A plain 19 mm motor shaft is gripped inside a gearbox's slit sleeve, and this part squeezes the sleeve. The sleeve is 23.97 mm outside and 16 mm long, with four 1.5 mm slits 90° apart; a step at its front end stops the part axially. The grip must pass 57.5 N m in an emergency stop and release for a motor change. A fitter reaches it only from +X, with a 5 mm hexagon key, along a line 16.5 mm from the axis toward +Y, at mid-width. Everything turns at up to 4,000 rpm inside a 52 mm bore. While slack, the part must stay on the sleeve and keep its angle; a 3.5 mm radial hole on the +X slit, at mid-width, is there for that. The yearly number is 1,500.

One screw reachable from +X means a ring split on +Y, with the screw crossing the split. An M6 at 16.5 N m pulls about 13.7 kN. The grip is 2π x 0.12 x 13.7 x 9.5 = 98 N m, less what bends the ring shut, so 57.5 is covered.

The ring is 42CrMo4, turned from bar: 46 mm outside, 24 mm bore, 16 mm wide to use the whole sleeve. Its 1.5 mm slit lies over one of the sleeve's. The screw head sits in a pocket 7 mm above the split, keeping it inside the 52 mm bore, and about 12 mm of thread engages below.

Pocket and slit make the ring lopsided, so a flat is milled 20.5 mm from the axis, nearly opposite. The remaining imbalance still has to be tested. A 3 mm hole on +X holds a spring pin that reaches loosely into the sleeve and keeps the slack ring on.

CAD program (CadQuery, mm):

```python
"""Clamp ring, built where it sits in the gearbox.

Z is the axis, +X is up, and z = 0 is the gearbox's output mounting face. The ring reaches from z = 108,
its front, to z = 124, so its mid-width is at z = 116. Names that end in _AT are stations on Z.
"""

import cadquery as cq

LEAD = 0.5  # chamfer of the ring's edges, at bore and rim
MOUTH = 0.3  # countersinks and small chamfers
CLAMP_SCREW_D, CLAMP_SCREW_CLEAR = 6, 6.6  # ISO 4762, class 12.9, 16.5 N m, with a locking patch; its clearance hole
CLAMP_PIN_D = 3  # ISO 8752
HUB_END_AT = 124
SLEEVE_D = 24
SLIT_W = 1.5
CLAMP_D = 46
CLAMP_W = 16
CLAMP_AT = HUB_END_AT - CLAMP_W
CLAMP_SCREW_AT = CLAMP_AT + CLAMP_W / 2
CLAMP_SCREW_OFF, CLAMP_SEAT, CLAMP_POCKET_W = 16.5, 7, 10.5  # from the axis, above the slit
CLAMP_FLAT, CLAMP_FLAT_TURN = 20.5, -22.5  # from the axis, and about it from -Y; it balances pocket, slit and screw
CLAMP_HOLE_D = CLAMP_SCREW_D  # through


def from_above(height, y, at):
    """A workplane whose own Z points up, across the axis."""
    return cq.Workplane("YZ", origin=(height, y, at))


front = cq.Workplane("XY", origin=(0, 0, CLAMP_AT))

slit = front.center(0, CLAMP_D / 2).rect(SLIT_W, CLAMP_D).extrude(CLAMP_W)
flat = (
    front.transformed(rotate=(0, 0, CLAMP_FLAT_TURN))
    .center(0, -CLAMP_FLAT - CLAMP_D / 2)
    .rect(CLAMP_D, CLAMP_D)
    .extrude(CLAMP_W)
)
# the head's pocket, open to the rim
pocket = (
    from_above(CLAMP_SEAT, CLAMP_SCREW_OFF + CLAMP_POCKET_W / 2, CLAMP_SCREW_AT)
    .slot2D(2 * CLAMP_POCKET_W, CLAMP_POCKET_W)
    .extrude(CLAMP_D / 2)
)

clamp = (
    cq.Workplane("XY", origin=(0, 0, CLAMP_AT))
    .circle(CLAMP_D / 2)
    .circle(SLEEVE_D / 2)
    .extrude(CLAMP_W)
    .edges("%CIRCLE")
    .chamfer(LEAD)
    .cut(slit)
    .cut(flat)
)
clamp = (
    clamp.copyWorkplane(from_above(CLAMP_D / 2, 0, CLAMP_SCREW_AT))
    .pushPoints([(CLAMP_SCREW_OFF, 0)])
    .hole(CLAMP_SCREW_CLEAR, CLAMP_D / 2)
    .pushPoints([(CLAMP_SCREW_OFF, 0)])
    .hole(CLAMP_HOLE_D)
    .pushPoints([(0, 0)])
    .cskHole(CLAMP_PIN_D, CLAMP_PIN_D + 2 * MOUTH, 90, CLAMP_D / 2)
    .cut(pocket)
)

result = clamp
```
